Each end of a drone's two landing skids needs a tip that carries a rubber foot and stops the skid from digging in when the aircraft slides on landing. That makes 240 a year.

The skid is a level carbon tube, 14 mm outside and 12 mm inside, with its axis 28 mm above the floor. Take its end as x = 0, with x pointing away from the tube. The foot is a bought rubber disc, 14 mm across and 8 mm high. It stands on the floor at x = -6 and takes 300 N in a hard landing. The tip must ride over stones and tufts 40 mm high, and may reach 200 mm past the tube's end for transport. It works in wet grass and mud, so trapped water must get out. It sits far from the aircraft's centre; save weight.

A hollow, bent shape with a socket, a foot cup and an upturned toe is easy to sinter in PA12 as one piece.

The tube is bonded 26 mm deep in a 14.3 mm socket. Beyond it an 18 mm toe rises at 13 degrees and ends in a ball, about 160 mm past the tube. The ball's underside is some 52 mm above the floor, clear of a 40 mm stone.

The foot sits 3 mm deep in a 14.4 mm cup, under a 17 mm column that joins the socket. An 8 mm hole lightens the column. The ring left under the rubber has about 104 mm², so 300 N presses on it with 2.9 MPa.

The toe is bored to 15 mm, which leaves a 1.5 mm wall. A 4 mm hole in its end lets the unsintered powder out. A 5 mm drain, 19 mm past the tube's end, opens the toe's bore at its lowest point, and the hole in the toe's end lets air in behind the water. Over a 3 mm drain, surface tension could hold several millimetres of water.

The socket ends in solid plastic, so that the tips, bonded with glue all round, shut the skid. A 5 mm passage from socket to toe, 1 mm above the tube's axis and with a drain of its own, would empty neither: its floor would lie 3.1 mm above the lowest point of the toe's bore and 4.5 mm above the floor of the skid's bore.

CAD program (build123d, mm):

```python
"""Skid tip. The skid enters along +x; the rubber heel sits in a cup under its end.
x = 0 lies 4 mm past the tube's end, and z = 0 on the tube's axis."""

import math
from build123d import *

SKID_D = 14
SKID_Z = 28
TIP_D, TIP_L, TIP_RISE, TIP_GRIP, KNEE_R = 18, 160, 13, 30, 10.5
HEEL_D, HEEL_H, HEEL_SUNK, HEEL_X = 14, 8, 3, -10      # the heel is the rubber foot
DOWN = (Align.CENTER, Align.CENTER, Align.MAX)
CUT = Mode.SUBTRACT
X = Vector(1, 0, 0)
Z = Vector(0, 0, 1)


def at(x, y, z, out=Z):
    """The place of a hole or screw; its z points out of the work."""
    return Plane((x, y, z), z_dir=out).location


def outline(points, plane=Plane.XZ):
    return plane * Face(Wire.make_polygon([(u, v, 0) for u, v in points]))


def holes(places, d, depth):
    with Locations(*places):
        Cylinder(d / 2, depth, align=DOWN, mode=CUT)


def bosses(places, d, depth):
    with Locations(*places):
        Cylinder(d / 2, depth, align=DOWN)


def heading(angle):
    return Vector(math.cos(math.radians(angle)), 0, -math.sin(math.radians(angle)))


def about_x(profile):
    revolve(outline([(x, r) for r, x in profile]), Axis.X)


rise, cup = Plane((0, 0, 0), z_dir=heading(-TIP_RISE)), at(HEEL_X, 0, HEEL_H - HEEL_SUNK - SKID_Z, -Z)
with BuildPart() as toe:
    revolve(outline([(0, 0), (TIP_D / 2, 0), (TIP_D / 2, TIP_L - 9), (0, TIP_L - 9)]), Axis.Z)
    with Locations((0, 0, TIP_L - 9)):
        Sphere(TIP_D / 2 + 0.5)
    holes([at(0, 0, TIP_L + 1)], 4, 14)      # lets the powder out
    holes([at(0, 0, TIP_L - 7)], TIP_D - 3, TIP_L - 19)
with BuildPart() as tip:
    about_x([(0, -TIP_GRIP), (9, -TIP_GRIP), (KNEE_R, -TIP_GRIP + 10), (KNEE_R, 0), (9.5, 4), (6, 9), (0, 9)])
    add(rise * toe.part)
    bosses([cup], HEEL_D + 3, SKID_Z - HEEL_H + HEEL_SUNK)
    holes([cup], HEEL_D + 0.4, HEEL_SUNK)
    holes([cup], HEEL_D - 6, 13)
    holes([at(-TIP_GRIP, 0, 0, -X)], SKID_D + 0.3, TIP_GRIP - 4)
    holes([at(15, 0, 0)], 5, TIP_D / 2)      # drain, at the lowest point of the toe's bore

result = tip.part
```
